This upright plate forms the outer side of a low carrier's welded frame. y runs along the vehicle from its middle, heights from the ground, in mm.
- It stands on a floor plate at 49.8 and carries a top plate at 374. Scanners fill the corners beyond y ±1,115.
- A battery slides out through its middle: 870 wide at the foot, top at 239.
- A laser plane at height 175 must pass, with 20 free above and below, from y ±500 outward.
- Wheel seats are welded to its inner face, heights 322 to 341. Above them, lifting pockets open outward from |y| 575 to 690.
- The skirt takes M6 screws at y ±475, ±760 and ±1,050, heights 100 and 300.
- On the right side a 50 mm switch knob at y 510, height 252, is turned by hand.
- Bending across the middle: 2.2 kN m.
- 60 a year, left and right.

The battery and the knob decide the weakest sections. The battery's door is 890 mm wide and open at the bottom, up to 245 mm, which leaves a strip 129 mm high. In 9.53 mm plate that has 9.53 × 129² / 6 = 26,400 mm³, and 2.2 kN m gives 83 MPa. At the knob's hole the part above the scan slot has 21,000 mm³, so at most 105 MPa. S355 carries both easily.

The plate is laser-cut flat. The scan slots run from 153 to 197 mm high and are open at the plate's ends, so nothing stands in the beam there. The notches for the lifting pockets start at the seat's top, 341 mm. They leave the weld under the seat whole, but interrupt the one on top of it for 115 mm each.

M6 threads are cut straight into the plate, 9.5 mm deep. An 80 mm hole leaves 15 mm round the knob for fingers. Left and right sills are the same part; the left one simply has a hole that isn't used.

The model, in CadQuery:

```python
"""Sill, drawn lying flat: x runs along the vehicle from its middle (the brief's y), and y is the height from the ground."""

import cadquery as cq

T3 = 3.04
T5 = 4.76
T8 = 7.94
T10 = 9.53
T19 = 19.05
SIDES = (-1, 1)
HEIGHT = 385
SLOT_Z = (153, 197)
SIDE_SLOT_Y = 500
SIDE_SCREW_Y, SIDE_SCREW_Z, MIDDLE_SCREW_Y = (760, 1050), (100, 300), 475
KNOB_AT, KNOB_HOLE = (510, 252), 80  # the isolator's knob lies sunk in the right side
POCKET_Y = (575, 690)
COVER_Z = HEIGHT - T3
FLOOR_Z = 45
FLOOR_TOP = FLOOR_Z + T5
TOP_Z = COVER_Z - T8
SILL_Y = 1105
BATTERY_DOOR = (445, 245)
CARRIER_Z = 300
CARRIER_TOP = CARRIER_Z + T19
SEAT_Z = CARRIER_TOP + T3  # shims, 3.04 thick here, lie between the wheels' carrier and the seat above it
SEAT_TOP = SEAT_Z + T19


def span(x0, y0, x1, y1, r=0):
    """A rectangular plate between two corners."""
    plate = (
        cq.Workplane("XY")
        .moveTo((x0 + x1) / 2, (y0 + y1) / 2)
        .rect(abs(x1 - x0), abs(y1 - y0))
        .extrude(T10)
    )
    return plate.edges("|Z").fillet(r) if r else plate


def make_sill():
    sill = span(-SILL_Y, FLOOR_TOP, SILL_Y, TOP_Z)
    sill = sill.cut(span(-BATTERY_DOOR[0], 0, *BATTERY_DOOR, 10))  # the battery slides out here
    for s in SIDES:
        sill = sill.cut(span(s * SIDE_SLOT_Y, SLOT_Z[0], s * (SILL_Y + 20), SLOT_Z[1], 8))
        sill = sill.cut(span(s * POCKET_Y[0], SEAT_TOP, s * POCKET_Y[1], HEIGHT, 5))
    screws = [(s * y, z) for s in SIDES for y in (MIDDLE_SCREW_Y, *SIDE_SCREW_Y) for z in SIDE_SCREW_Z]
    sill = sill.cut(cq.Workplane("XY").pushPoints(screws).circle(6 / 2).extrude(T10))
    return sill.cut(cq.Workplane("XY").moveTo(*KNOB_AT).circle(KNOB_HOLE / 2).extrude(T10))


result = make_sill()
```
